- Cables rise through the hollow upright axis of a robot arm. A gear tube spins round them at about 800 rpm; this part must stand still between the two.
- Heights are from the bottom of its seat in the fixed base: a recess 84 mm across and 4 mm deep, with a 66 mm hole below for the cables.
- A reducer's end face closes the recess from above. Its bore is 70.2 mm, and an O-ring of 70 mm bore and 3 mm cord sits in it at about 6 mm.
- Higher up, the gear tube's bore is 76 mm.
- A 70 mm shaft seal in the turntable runs on this part at 180 to 182 mm, at up to 140°/s. The turntable's top is at 189 mm.
- The cable bundle is clamped to 56 mm above.
- Grease outside, dry inside. 60 a year.

Both seals want 70 mm and the gear tube has 76 mm, so the sleeve is 70 mm outside and keeps 3 mm from the spinning tube. A 62 mm bore leaves a 4 mm wall and passes the 56 mm bundle with 3 mm to spare all round.

At the bottom, a flange 3.85 mm thick and 83.96 mm across drops into the recess. The recess centres it, the reducer's face keeps it from rising, and the O-ring's squeeze keeps it from turning with the shaft seal, so no screws are needed. A flange of the recess's full 4 mm would have no play, and any excess would hold the reducer off its seat on the base. Turned to 3.8 to 3.9 mm, it has 0.1 to 0.2 mm of play under the reducer's face, and only the O-ring grips the sleeve. The sleeve is 188 mm long: it passes the seal's lip by 6 mm and ends 1 mm under the turntable's top.

The top end enters the shaft seal from below, against the lip. A 0.5 mm chamfer alone would leave it 69 mm across, which can cut the lip or turn it over and let grease in to the cables. So the end has a smooth taper from 70 to 66 mm at 30° to the axis, 3.5 mm long. Its corners are eased by 0.5 mm, so that no sharp edge meets the lip, and the full 70 mm ends 2 mm above the lip's track.

The whole 70 mm surface is ground, since one seal slides on it and the other squeezes on it. At 140°/s the lip moves at only 2.44 × 35 = 85 mm/s, so C45 is left unhardened. Turning from thick tube wastes less steel than boring a solid bar.

The model, in build123d:

```python
"""Cable sleeve. Keeps the harness off the centre gear, and runs in the turntable's seal."""

import math
from collections import namedtuple
from build123d import *

PLAY = 0.04  # off every pilot, and every shaft that slips into a hub
TIGHT = 0.02  # off the seat of every outer ring or pin that is pressed in
LEAD_IN = 0.5  # chamfer on bores and shaft ends
CLEARANCE = {3: 3.4, 4: 4.5, 5: 5.5, 6: 6.6, 8: 9, 10: 11, 12: 13.5, 16: 17.5, 20: 22}  # ISO 273
Gear = namedtuple("Gear", "module teeth z0 z1 helix", defaults=(0,))
Hub = namedtuple("Hub", "bore key z0 z1 screw_z outside")  # a keyed bore with a set screw over the key
Reducer = namedtuple("Reducer", "outside flange pilot sunk length circle count bolt out out_circle out_count out_bolt bore through ratio kg name")


def stepped(outside, inside=()):
    """Half section (r, z) of a turned piece from its steps (diameter, from, to), with its outside corners chamfered."""
    inside = inside or [(0, outside[0][1], outside[-1][2])]
    points = [(d / 2, z) for d, *zs in outside for z in zs] + [(d / 2, z) for d, *zs in inside for z in zs][::-1]
    out = []
    for a, b, c in zip(points[-1:] + points, points, points[1:] + points[:1]):
        u, v = Vector(b) - Vector(a), Vector(c) - Vector(b)
        if b[0] > 0 and u.cross(v).Z > 0 and min(u.length, v.length) > 2 * LEAD_IN:
            out += [(p.X, p.Y) for p in (Vector(b) - u.normalized() * LEAD_IN, Vector(b) + v.normalized() * LEAD_IN)]
        else:
            out.append(b)
    return out


def spigot_size(d):
    """A large pilot that must slide into a milled seat."""
    return round(d - 0.06 - 0.00045 * d, 2)


def pitch_radius(gear):
    return gear.module * gear.teeth / 2 / math.cos(math.radians(gear.helix))


def pulley_radius(teeth):
    return teeth * BELT_PITCH / 2 / math.pi - 0.57


REDUCERS = {
    1: Reducer(346, 30, 290, 30, 75, 318, 12, 12, 250, 200, 9, 16, 110, False, 35, 55, "hollow cycloidal reducer size 200C, 35:1, 1960 Nm, main bearings and seal"),
    2: Reducer(325, 30, 274, 35, 90, 302, 16, 12, 236, 180, 12, 16, 55, False, 161, 44, "cycloidal reducer size 320E, 161:1, 3136 Nm, main bearings and seal"),
    3: Reducer(280, 25, 230, 55, 49, 258, 12, 12, 196, 145, 12, 12, 55, False, 129, 27, "cycloidal reducer size 160E, 129:1, 1568 Nm, main bearings and seal"),
    4: Reducer(190, 14, 150, 25, 45, 173, 12, 8, 132, 104, 8, 10, 56, True, 80, 7, "sealed hollow strain wave reducer size 45, 80:1, 313 Nm, crossed-roller bearing"),
    5: Reducer(136, 12, 108, 2, 51, 122, 8, 6, 88, 68, 8, 8, 24, True, 63, 3.8, "sealed cycloidal reducer size 25 with input shaft, 63:1, 245 Nm, main bearings"),
    6: Reducer(138, 12, 108, 15, 35, 123, 8, 6, 88, 44, 6, 8, 24, False, 50, 3.2, "sealed strain wave reducer size 32 with input shaft, 50:1, 140 Nm, crossed-roller bearing"),
}
PINION = Gear(3, 30, 0, 30, 19.528)  # 300 mm a turn
PINION_HUB = Hub(40, 12, 0, 50, 40, 64)
CENTRE_GEAR, SWIVEL_PINION = Gear(2.5, 104, -58, -33), Gear(2.5, 24, -60, -31)
STOOL_HEIGHT = 100
ROLL_PULLEY = 44
CHEEK_OUT = 92
CARTRIDGE_D = 76
BELT_PITCH = 5
PULLEY_WIDTH = 18
PULLEY_Z = 112
HAND_RIGHT = 72
THROAT_SPOT = 48
TOOL_PILOT = 63
SLEEVE_TRACK, ROLL_PULLEY_SEAT, CENTRE_GEAR_SEAT = (70, 3.85, 184.5), (37 - TIGHT, 0, 7), (110.02, -58, -55)  # ground: diameter, from, to
CROSS_SHAFT = [(15 - PLAY, 24, 46), (15, 46, 56), (19, 56, 89), (15, 89, 99), (15 - PLAY, 99, PULLEY_Z + PULLEY_WIDTH)]
PROFILES = {
    "track_pinion": stepped([(2 * pitch_radius(PINION) + 2 * PINION.module, 0, PINION.z1), (PINION_HUB.outside, PINION.z1, PINION_HUB.z1)], [(PINION_HUB.bore, 0, PINION_HUB.z1)]),
    "pinion_washer": stepped([(52, -6, 0)], [(CLEARANCE[12], -6, 0)]),
    "cable_sleeve": stepped([(84 - PLAY, 0, 3.85), SLEEVE_TRACK, (66, 188)], [(62, 0, 188)]),  # its flange has play in a recess of 4; its end tapers to 66, to enter the shaft seal
    "centre_gear": stepped([(2 * pitch_radius(CENTRE_GEAR) + 2 * CENTRE_GEAR.module, CENTRE_GEAR.z0, CENTRE_GEAR.z1)], [CENTRE_GEAR_SEAT, (76, -55, -45), (220, -45, -33)]),
    "swivel_pinion": stepped([(15, -71, -62), (20, -62, -60), (2 * pitch_radius(SWIVEL_PINION) + 2 * SWIVEL_PINION.module, -60, -31), (44, -31, 90)], [(0, -71, 42), (24, 42, 90)]),
    "motor_stool": stepped([(spigot_size(110), -4, 0), (168, 0, STOOL_HEIGHT)], [(96, -4, 12), (110, 12, STOOL_HEIGHT)]),
    "roll_pulley": stepped([(2 * pulley_radius(ROLL_PULLEY) + 6, 0, PULLEY_WIDTH), (58, PULLEY_WIDTH, 35), (46, 35, 37)], [ROLL_PULLEY_SEAT, (40, 7, 37)]),
    "bearing_cap": stepped([(THROAT_SPOT - 2, 0, 6)], [(21, 0, 4.5), (0, 4.5, 6)]),
    "cartridge": stepped([(70, 47, HAND_RIGHT), (CARTRIDGE_D - PLAY, HAND_RIGHT, CHEEK_OUT), (100, CHEEK_OUT, 100)], [(32 - TIGHT, 47, 56), (28, 56, 89), (32 - TIGHT, 89, 100)]),
    "cross_shaft": stepped(CROSS_SHAFT),
    "gear_spacer": stepped([(31, 0, 19)], [(25.2, 0, 19)]),
    "tool_flange": stepped([(125, -23, 0)], [(REDUCERS[6].out, -23, -20), (20, -20, -6), (TOOL_PILOT, -6, 0)]),
}


def outline(points, on=Plane.XY):
    """A sketch through corner points (x, y), or (x, y, radius) where the corner is rounded."""
    corners = [p[:2] for p in points]
    if sum(a[0] * b[1] - a[1] * b[0] for a, b in zip(corners, corners[1:] + corners[:1])) < 0:
        corners.reverse()
    with BuildSketch(on) as sketch:
        Polygon(*corners, align=None)
        for x, y, radius in (p for p in points if len(p) == 3):
            fillet(sketch.vertices().sort_by_distance((x, y, 0))[0], radius)
    return sketch.sketch


def spun(profile, on=Plane.XY, mode=Mode.ADD):
    """Revolves a half section (r, z) about the normal of a face."""
    return revolve(outline(profile, Plane(on.origin, x_dir=on.x_dir, z_dir=-on.y_dir)), Axis(on.origin, on.z_dir), mode=mode)


with BuildPart() as piece:
    spun(PROFILES["cable_sleeve"])

result = piece.part
```
